- One of four seats on which an 18 t load stands on a carrier's deck. It also holds the peg that centres the load.
- Datum: the centre of the pad's top face.
- Below: an octagonal pad, 215 mm across flats and 6 mm thick, with a 60.5 mm centre hole. Through it, eight M10 threads in the deck lie on a 150 mm circle.
- Above: the load's flat underside, which must touch nothing but the seat, 18 mm above the pad.
- The peg's shank is 30.06 mm across and 20 mm long, is pressed in from above and must hold without a screw. Above the shank the peg is 42 mm across; this shoulder stands on the seat, with a 1.2 mm radius in the corner under it.
- 44 kN down on each seat, set down daily in a factory hall.
- It should be replaceable when worn. 48 a year.

Everything about this part is round, so it is turned from C45, which wears better under daily set-downs than plain structural steel. It is oiled, since paint would wear off the seat.

The disc is 190 mm across, inside the pad's flats, and 18 mm high. Over the area left by peg and screws, 44 kN press with less than 2 MPa. A spigot of 60 mm enters the pad's hole by 5 of its 6 mm, so the disc is centred by the pad and its screws only clamp it.

Eight M10 cap screws hold it down. Their counterbores are 17 mm wide and 11 mm deep, so the heads, which are 10 mm high, end 1 mm below the seat and 7 mm of steel stays under them. With counterbores of 10 mm the heads would end level with the seat, and the load would bear on them as soon as the seat wears or a counterbore comes out slightly short. The 30 mm bore goes right through, 23 mm long, which takes the whole press fit, with an interference of 0.06 mm. Its 1.3 mm chamfer clears the radius under the peg's shoulder. The outer edges have a 2 mm chamfer.

The part in CadQuery (millimetres):

```python
"""Locating disc."""

import cadquery as cq

PAD_T = 6
PAD_BORE = 60.5
LOCATOR_D = 190
LOCATOR_T = 18
LOCATOR_CIRCLE = 150
LOCATOR_SINK = 11  # the screws' heads are 10 high, and stay below the seat as it wears
PEG_SEAT = 30

disc = (
    cq.Workplane("XY")
    .circle(LOCATOR_D / 2)
    .extrude(LOCATOR_T)
    .edges("%CIRCLE")
    .chamfer(2)
)

# The spigot that enters the pad's bore
spigot = (
    cq.Workplane("XY")
    .circle((PAD_BORE - 0.5) / 2)
    .extrude(1 - PAD_T)
    .faces("<Z")
    .edges()
    .chamfer(2)
)
disc = disc.union(spigot)

# The peg's seat, chamfered at both ends
disc = (
    disc.faces(">Z")
    .workplane(origin=(0, 0, LOCATOR_T))
    .hole(PEG_SEAT)
    .edges(cq.selectors.RadiusNthSelector(0))
    .chamfer(1.3)
)

# The screws
disc = (
    disc.faces(">Z")
    .workplane(origin=(0, 0, LOCATOR_T))
    .polarArray(LOCATOR_CIRCLE / 2, 0, 360, 8)
    .cboreHole(11, 17, LOCATOR_SINK)
)

result = disc
```
